Inside a robot's suction gripper, four pillars hold the vacuum unit. One piece must bring their load to a central coupling. Datum: gripper axis, x along the long side.

- Coupling: a flat end 38 mm across, with six M3 threads on a 26 mm circle, the first at 0°.
- Pillars: M4 threads at x ±34, y ±30 mm. Their ends lie 5 mm below the coupling's end, and M4 screws come from the coupling's side.
- Two 4 mm leads pass at (0, −34) and (−21.6, −37.4) mm.
- The cover round it leaves 100 × 80 mm.
- Load: 30 N of weight and 4.3 N m of bending with a pack held level; up to 20 N m of twist in a jam.
- Dry, indoors. 1,500 a year are needed.

The given heights leave exactly 5 mm between coupling and pillars, so a flat plate does the job without spacers. A full rectangle would block both leads. I cut a cross instead: a 44 mm disc under the coupling and four 14 mm wide arms out to the pillars. The nearer lead then runs 4.8 mm clear of an arm's edge.

Bending is worst along a diagonal, where two pillars take nearly all of it: 4.3 / 0.091 = 47 N each. At the edge of the disc, 23 mm inward, that gives 47 × 23 / 58 = 19 MPa. A jam at 20 N m puts about 110 N sideways on each arm, some 16 MPa. Both are low for 5052-H32 sheet.

Radii of 4 mm soften the corners between arms and disc. Laser cutting makes the outline in one pass; a jig places the six 3.4 mm and four 4.5 mm holes. Tumbling takes off the burrs that could cut a lead.

The part in build123d (millimetres):

```python
"""Carrier. z = 0 lies on the coupling's end, and z runs down to the pillars."""

import math
from dataclasses import dataclass
from functools import cache
from build123d import *

def polar(r, angle, *z):
    return (r * math.cos(math.radians(angle)), r * math.sin(math.radians(angle)), *z)


PITCH = {2: 0.4, 2.5: 0.45, 3: 0.5, 4: 0.7, 5: 0.8, 8: 1, 9.728: 0.907, 12: 1}  # M8x1, G1/8 and M12x1 are fine threads
CLEAR = {2: 2.4, 2.5: 2.9, 3: 3.4, 4: 4.5, 5: 5.5, 6: 6.6}
BOARD_T = 1.6
COUPLING_D = 38
COUPLING_PCD = 26
COUPLING_WALL = 3
COUPLING_FLOOR = 5
CARRIER_D = 44
CARRIER_ARM = 14
CARRIER_T = 5
LOCK_SCREW = (4, 10)
LOCK_AT = (100, 220, 345)
LOCK_Z = 3.8
LOCK_PULL = 0.2
PILLARS = [(x, y) for x in (-34, 34) for y in (-30, 30)]
PILLAR_LOW = 45
PILLAR_HIGH = 20
DECK_TOP = 109
LID_BOSS_END = DECK_TOP - PILLAR_LOW - BOARD_T - PILLAR_HIGH - CARRIER_T
UP, DOWN, DRILL_POINT = (0, 0, 1), (0, 0, -1), math.tan(math.radians(20))


@dataclass(frozen=True)
class Drilled:
    """A drilled hole. thread: tapped so deep; head: counterbore (diameter, depth); sink: countersink's diameter; fine: a fine pitch."""

    at: tuple
    along: tuple
    d: float
    depth: float
    thread: float = 0
    head: tuple = ()
    sink: float = 0
    reamed: bool = False
    through: bool = False
    fine: float = 0

    @property
    def pitch(self):
        return self.fine or PITCH[self.d]

    @property
    def drill(self):
        return round((self.d - self.pitch) * 20) / 20 if self.thread else self.d


def angles(count, start=0.0):
    return [start + 360 * k / count for k in range(count)]


def tapped_through(at, along, d, depth, **more):
    return Drilled(at, along, d, depth, depth, through=True, **more)


def clear(at, along, d, depth, **more):
    return Drilled(at, along, CLEAR[d], depth, through=True, **more)


def bevelled(points):
    """An outline in which a corner with a third number is chamfered by that much."""
    out = []
    for before, p, after in zip(points[-1:] + points, points, points[1:] + points[:1]):
        for q in (before, after) if len(p) > 2 else ():
            share = p[2] / math.dist(p[:2], q[:2])
            out.append((p[0] + (q[0] - p[0]) * share, p[1] + (q[1] - p[1]) * share))
        out += [p] if len(p) == 2 else []
    return out


def half_section(points):
    """The face of a turned piece beside its axis, from (radius, z)."""
    return Face(Wire.make_polygon([(r, 0, z) for r, z in bevelled(list(points))]))


def cutters(holes):
    """The room that each hole takes."""
    out = []
    for h in holes:
        r, core, end = h.d / 2, h.drill / 2, h.depth + 0.3 * h.through
        if h.head:
            mouth = [(h.head[0] / 2, -0.3), (h.head[0] / 2, h.head[1]), (r, h.head[1])]
        else:
            mouth = [(h.sink / 2 + 0.8, -0.8), (r, h.sink / 2 - r)] if h.sink else [(r, -0.3)]
        floor = [(r, end), (0, end)] if h.through else [(core, end), (0, end + core * DRILL_POINT)]
        runout = [(r, h.thread), (core, h.thread)] if h.thread and not h.through else []
        face = half_section([(0, mouth[0][1]), *mouth, *runout, *floor])
        out.append(Plane(h.at, z_dir=h.along).location * Solid.revolve(face, 360, Axis.Z))
    return out


def flat(outline, thickness, holes=()):
    """A piece that is one extruded outline and its holes."""
    with BuildPart() as piece:
        extrude(outline, thickness, dir=UP)
        if holes:
            add(cutters(holes), mode=Mode.SUBTRACT)
    return piece.part


def coupling_holes():
    return {"carrier": [tapped_through(polar(COUPLING_PCD / 2, a, LID_BOSS_END), DOWN, 3, COUPLING_FLOOR) for a in angles(6)],
            "seats": [Drilled(polar(COUPLING_D / 2, a, LOCK_Z + LOCK_PULL), polar(-1, a, 0), 2, COUPLING_WALL, sink=LOCK_SCREW[0], through=True) for a in LOCK_AT]}


def carrier_outline():
    """A cross that takes the load from the pillars to the coupling, so that the cover carries nothing"""
    with BuildSketch() as cross:
        Circle(CARRIER_D / 2)
        for pillar in PILLARS[:2]:
            SlotCenterPoint((0, 0), pillar, CARRIER_ARM)
        fillet(cross.vertices().sort_by_distance((0, 0, 0))[:2 * len(PILLARS)], 4)
    return cross.sketch


def carrier_holes():
    return {"coupling": [clear((*h.at[:2], CARRIER_T), DOWN, 3, CARRIER_T) for h in coupling_holes()["carrier"]],
            "pillars": [clear((x, y, CARRIER_T), DOWN, 4, CARRIER_T) for x, y in PILLARS]}


@cache
def make_carrier():
    return flat(carrier_outline(), CARRIER_T, sum(carrier_holes().values(), []))


result = make_carrier()
```
